Job: cut 20.5 mm holes in mild steel to 6 mm and copper to 10 mm. z = 0 is the end face of the ram that pushes the tool, down negative.

The ram has a 12 H7 socket, 12 deep, with a chamfer 13.6 wide at its mouth. A nut holds the tool from below. Its seat is at z = -5, from 24.4 to 30 diameter; under that is an O-ring in a 24.4 room, sized for a stem of about 20, then a 21 hole. The die's top face is at z = -48 and the ram travels 19; the cutting edge must end 2 mm inside the die. At rest nothing may show below z = -34.

The tool must drop clear of the socket before it leaves sideways, with the die in place. The user sets it on a centre mark. Force is 135 kN on heavy plate and 305 kN in a stall; the pull out of the plate is up to 17.7 kN. 2,000 a year.

A cutting edge under this load needs tool steel: D2, turned soft, hardened to 60 HRC, then ground.

The cutting face lies at z = -31, so 19 mm of travel takes it 2 mm into the die. The edge is 20.5 mm across for only 1 mm. Behind it the stem is 20.1 mm, so the plate rubs on the short land alone and lets go sooner. The stem's 317 mm² carries 305 kN at 961 MPa, which steel of this hardness stands in compression.

The 27 x 5 mm collar passes the force from the ram over 386 mm², at 790 MPa. An R2 joins it to the stem and fits inside the nut's 24.4 mm room.

The shank only centres the tool. At 10 mm long it leaves the socket within the 15.5 mm free above the die. A 1.5 mm point in the middle of the face finds the mark, and at rest it stays 1.5 mm above the limit.

The model, in CadQuery:

```python
"""Punch. z = 0 is its cutting face here; the ram's end face, the brief's z = 0, is at z = 31."""

import cadquery as cq

PLAY = 0.04  # off the shaft in a close running fit
BREAK = 0.5
PUNCH_D = 20.5
PUNCH_LAND, STEM_D = 1, PUNCH_D - 0.4  # relieved behind its land, so that the work lets go
STEM_L, COLLAR_D, COLLAR_T, SHANK_D, SHANK_L, POINT_L = 26, 27, 5, 12, 10, 1.5

SHANK_R = (SHANK_D - PLAY) / 2
SHOULDER_Z = STEM_L + COLLAR_T
TOP_Z = SHOULDER_Z + SHANK_L
STEM_FILLET, SHANK_FILLET = 2, 0.6

result = (
    cq.Workplane("XZ")
    # point, land and stem
    .moveTo(0, -POINT_L)
    .lineTo(3 * POINT_L / 2, 0)
    .lineTo(PUNCH_D / 2, 0)
    .lineTo(PUNCH_D / 2, PUNCH_LAND)
    .lineTo(STEM_D / 2, PUNCH_LAND + 1)
    .lineTo(STEM_D / 2, STEM_L - STEM_FILLET)
    .tangentArcPoint((STEM_FILLET, STEM_FILLET))
    # collar
    .lineTo(COLLAR_D / 2, STEM_L)
    .lineTo(COLLAR_D / 2, SHOULDER_Z - BREAK)
    .lineTo((COLLAR_D - 1) / 2, SHOULDER_Z)
    # shank
    .lineTo(SHANK_R + SHANK_FILLET, SHOULDER_Z)
    .tangentArcPoint((-SHANK_FILLET, SHANK_FILLET))
    .lineTo(SHANK_R, TOP_Z - 1)
    .lineTo(SHANK_R - 1, TOP_Z)
    .lineTo(0, TOP_Z)
    .close()
    .revolve(360, (0, 0, 0), (0, 1, 0))
)
```
